This is the main structure of a small four-rotor camera drone, 3,000 a year: everything hangs from it or sits on it, and live motor leads run close under it. From its centre, with x left and y aft in mm, it takes four motors at (±39.6, ±39.6), each with four M2 screws on a 9 mm circle along x and y and a shaft end with a 2.9 mm clip standing into the plate; M2 pillars at (±27, 0), (0, ±27), (±9.6, −68.8) and (0, 57); boards on a 20 mm square; nose screws at (±9.8, −45.5) and (±9.8, −37.5); a 14 mm wide camera passing through between y −64 and −50; the nose's 13.2 mm wide front wall, which slides in from ahead and stands round the lens from y −67.6 to −63.5; an aerial holder's 14.6 mm tongue entering from behind up to y 61.1; and a 10 × 1.4 mm strap round a 30 mm wide pack. In a fall each motor pulls with 24 N and the nose with about 140 N.

The fall governs, and the plate must not short a chafed lead. I use 2.5 mm phenolic laminate, which insulates, routed from sheet so that no tooling is needed.

Each arm is two struts round an open window, which lets air through and shares a blow. The inner strut's root is 8.6 mm wide: half of 24 N at 31 mm over 9 mm³ gives about 41 MPa, against roughly 100 MPa for the laminate. The motor pads follow the screw cross as lobes, with a 4.2 mm relief hole for the shaft's clip.

At the front the plate forks round a 14.8 mm gap, 0.4 mm clear of the camera on each side. That leaves prongs 6 mm wide beside the arm windows, which a drop test must prove under the nose's load. Between its rounded tips the fork narrows to 13.4 mm, which lets the nose's front wall in with 0.1 mm a side. A 14.8 mm notch at the rear takes the tongue with 0.1 mm a side. Two slots of 2.2 × 12 mm at x ±13 pass the strap. Screw holes are 2.2 mm.

The model, in CadQuery:

```python
"""Upper plate."""

from math import asin, atan2, cos, dist, sin
import cadquery as cq

ARM = 39.6  # motor axes from the middle, along x and y
M2_CLEAR = 2.2
PLATE_T = 2.5
CORE_R, FORK_X, FORK_Y, TAIL_Y = 27.0, 9.6, -68.8, 57.0
CORE_PILLARS = [(CORE_R, 0), (-CORE_R, 0), (0, CORE_R), (0, -CORE_R)]
END_PILLARS = [(FORK_X, FORK_Y), (-FORK_X, FORK_Y), (0, TAIL_Y)]
ROTORS = {"front left": ((ARM, -ARM), -1, 37), "front right": ((-ARM, -ARM), 1, 25),
          "rear left": ((ARM, ARM), 1, 27), "rear right": ((-ARM, ARM), -1, 10)}
MOTORS = [place for place, _, _ in ROTORS.values()]
MOUNT_R, LOBE_R, RELIEF_D = 4.5, 2.7, 4.2  # motor face: 4 x M2 on a 9 circle
TIP_R, REAR_EDGE = 2.9, 69.0
STACK = 20.0  # 20 x 20 flight stack pattern
WHOOP_R = 18.0  # 25.5 x 25.5 whoop board pattern, turned 45 degrees
STRAP_X, STRAP_SLOT = 13.0, (2.2, 12.0)
TIE_SLOT_W, TIE_SLOTS = 1.8, [(7.5, -19.5, 11.0), (7.5, 19.5, 11.0), (10.5, 51.0, 16.0)]  # x, y, length
NOSE_SCREWS = [(side * 9.8, y) for side in (1, -1) for y in (-45.5, -37.5)]
ARM_WINDOW = [(13.8, 20.2, 1.2), (24.7, 37.8, 5.0), (15.8, 52.3, 2.4)]  # corners as x, y, radius
VENT_WINDOW = [(0, 4.5, 1.2), (3.6, 9.0, 1.2), (-3.6, 9.0, 1.2)]
BAY_Y = (-64.8, -49.5)
NOTCH_HALF = 7.4
NOTCH_Y, NOTCH_R = 61.0, 1.5
RECEIVER_Y = 42.0
STACK_SCREWS = [(x * STACK / 2, y * STACK / 2) for x in (1, -1) for y in (1, -1)]


def belt(corners):
    """The outline of a belt laid anticlockwise round circles (x, y, r); a negative r is an inside corner."""
    runs = []
    for (x0, y0, r0), (x1, y1, r1) in zip(corners, corners[1:] + corners[:1]):
        way = atan2(y1 - y0, x1 - x0) + asin((r0 - r1) / dist((x0, y0), (x1, y1)))
        out_x, out_y = sin(way), -cos(way)
        runs.append(((x0 + out_x * r0, y0 + out_y * r0), (x1 + out_x * r1, y1 + out_y * r1)))
    outline = cq.Workplane("XY").moveTo(*runs[0][0])
    for (_, b), (c, _) in zip(runs, runs[1:] + runs[:1]):
        outline = outline.lineTo(*b)
        if dist(b, c) > 1e-6:
            outline = outline.tangentArcPoint(c, relative=False)
    return outline.close()


def both_sides(half):
    """The corners of a symmetric outline from those of its +x half, front to rear."""
    return half + [(-x, y, r) for x, y, r in reversed(half) if x]


def quadrants(corners, signs=((1, 1), (-1, 1), (1, -1), (-1, -1))):
    """An outline and its mirror images."""
    return [belt([(sx * x, sy * y, r) for x, y, r in corners][::sx * sy]) for sx, sy in signs]


arm = [(21.5, 10.8, -2.0), (ARM - 2.2, ARM - 10.6, -3.5), (ARM, ARM - MOUNT_R, LOBE_R), (ARM + 5.4, ARM - 5.4, -2.0),
       (ARM + MOUNT_R, ARM, LOBE_R), (ARM + 5.4, ARM + 5.4, -2.0), (ARM, ARM + MOUNT_R, LOBE_R), (ARM - 2.0, ARM + 12.0, -4.5)]
fork = [(NOTCH_HALF - 1.5, BAY_Y[1] - 0.5, -1.5), (NOTCH_HALF - 1.5, BAY_Y[0] + 1, -1.5), (FORK_X, FORK_Y, TIP_R)]
rear = [(12.0, REAR_EDGE - 3, 3.0), (NOTCH_HALF + 1, REAR_EDGE - 1, 1.0), (NOTCH_HALF - NOTCH_R, NOTCH_Y + NOTCH_R, -NOTCH_R)]
half = fork + [(x, -y, r) for x, y, r in reversed(arm)] + [(CORE_R, 0, TIP_R)] + arm + rear

plate = belt(both_sides(half)).extrude(PLATE_T)
for window in quadrants(ARM_WINDOW) + quadrants(VENT_WINDOW, ((1, 1), (1, -1))):
    plate = plate.cut(window.extrude(PLATE_T))

plate = plate.faces(">Z").workplane(origin=(0, 0, 0))
plate = plate.pushPoints([(STRAP_X, 0), (-STRAP_X, 0)]).slot2D(STRAP_SLOT[1], STRAP_SLOT[0], 90).cutThruAll()
for x, y, length in TIE_SLOTS:
    plate = plate.pushPoints([(x, y), (-x, y)]).slot2D(length, TIE_SLOT_W, 90).cutThruAll()
plate = plate.pushPoints([(0, RECEIVER_Y + 8.5)]).slot2D(7, 3).cutThruAll()

motor_screws = [(x + dx, y + dy) for x, y in MOTORS
                for dx, dy in ((MOUNT_R, 0), (0, MOUNT_R), (-MOUNT_R, 0), (0, -MOUNT_R))]
plate = (
    plate.pushPoints(MOTORS).hole(RELIEF_D)
    .pushPoints(motor_screws).hole(M2_CLEAR)
    .pushPoints(CORE_PILLARS + END_PILLARS + STACK_SCREWS + NOSE_SCREWS + [(0, WHOOP_R), (0, -WHOOP_R)])
    .hole(M2_CLEAR)
)

result = plate
```
